A front wheel of a garden wagon turns on this axle, which stands out from a steering barrel. Distances are from the barrel's axis. The barrel is 25 mm across with an 18 mm bore, and has a 16 mm hole through one wall for the axle; the bore must stay clear. The wheel has two ball bearings of 16 mm bore. With a spacer inboard, the stack runs from the barrel's face at 12.5 mm to 77.5 mm, and needs 1 mm of end play with the nut fully tight. A 2.5 mm washer and an M12 lock nut, 14.4 mm high, hold the wheel on. On rough ground it takes 1,000 N across the axle, 72.5 mm out. Mud and rain reach it. We need 60,000 a year.

The bearings set the diameter: bright bar of 5/8 inch, 15.9 mm, slips into a 16 mm bore without turning the journal. It is worst loaded at the barrel's face: 1,000 N x 60 mm = 60 N·m on 393 mm³ gives 153 MPa. S355 leaves a factor of two for shocks and can be welded into the barrel all round.

The root starts 9.2 mm from the axis, 0.2 mm short of the barrel's bore. At 78.5 mm the bar steps down to 12 mm. The washer seats on this shoulder, so a tight nut still leaves the wheel its 1 mm.

A 1 mm land centres the washer, and a 2 mm relief lets the threading tool run out. The M12 end is 19 mm long in all, enough for washer and nut with 2 mm to spare. Journal and thread are masked when the rest is powder coated. That leaves them bare steel, which mud and rain would rust to the bearings and the nut. So both are coated with water-resistant grease before the wheel goes on, and again whenever it comes off. Grease makes the same torque pull harder, so the nut's torque must be set for a greased thread.

The model, in CadQuery:

```python
"""Stub axle. The origin lies on the barrel's axis, and z runs outward along the axle."""

import cadquery as cq

THIN = 3
WHEEL_Y = 203.5
HUB_OUT = 3.5
RING_OUT = 2
AXLE_D, AXLE_THREAD = 5 / 8 * 25.4, 19  # bright bar of 5/8 inch, with M12 ends
LAND, RELIEF_W, RELIEF_D, LEAD_IN, EDGE = 1, 2, {10: 7.8, 12: 9.4}, 1.2, 0.3  # at the threads
END_PLAY = 1  # of each wheel, with the nut tight on its shoulder
SHOULDER_Y = WHEEL_Y + HUB_OUT + RING_OUT + END_PLAY / 2
LEG_D, LEG_Y = 25, 128
SPACER_Y = LEG_Y + LEG_D / 2 + THIN
KINGPIN_Y = SPACER_Y - LEG_D / 2  # the barrel's axis, from the wagon's middle
STUB_ROOT = 9.2
STUB_L = SHOULDER_Y - KINGPIN_Y
root = [(0, STUB_ROOT), (AXLE_D / 2, STUB_ROOT)]
shoulder = STUB_L
d = 12
length = AXLE_THREAD

relief, land, start, end = RELIEF_D[d] / 2, shoulder + LAND, shoulder + LAND + RELIEF_W, shoulder + length
# Journal and thread are masked from the powder, and greased before the wheel goes on
result = (
    cq.Workplane("XZ")
    .polyline([*root, (AXLE_D / 2, shoulder - EDGE), (AXLE_D / 2 - EDGE, shoulder), (d / 2, shoulder), (d / 2, land), (relief, land),
               (relief, start), (d / 2, start), (d / 2, end - LEAD_IN), (d / 2 - LEAD_IN, end), (0, end)])
    .close()
    .revolve(360, (0, 0), (0, 1))
)
```
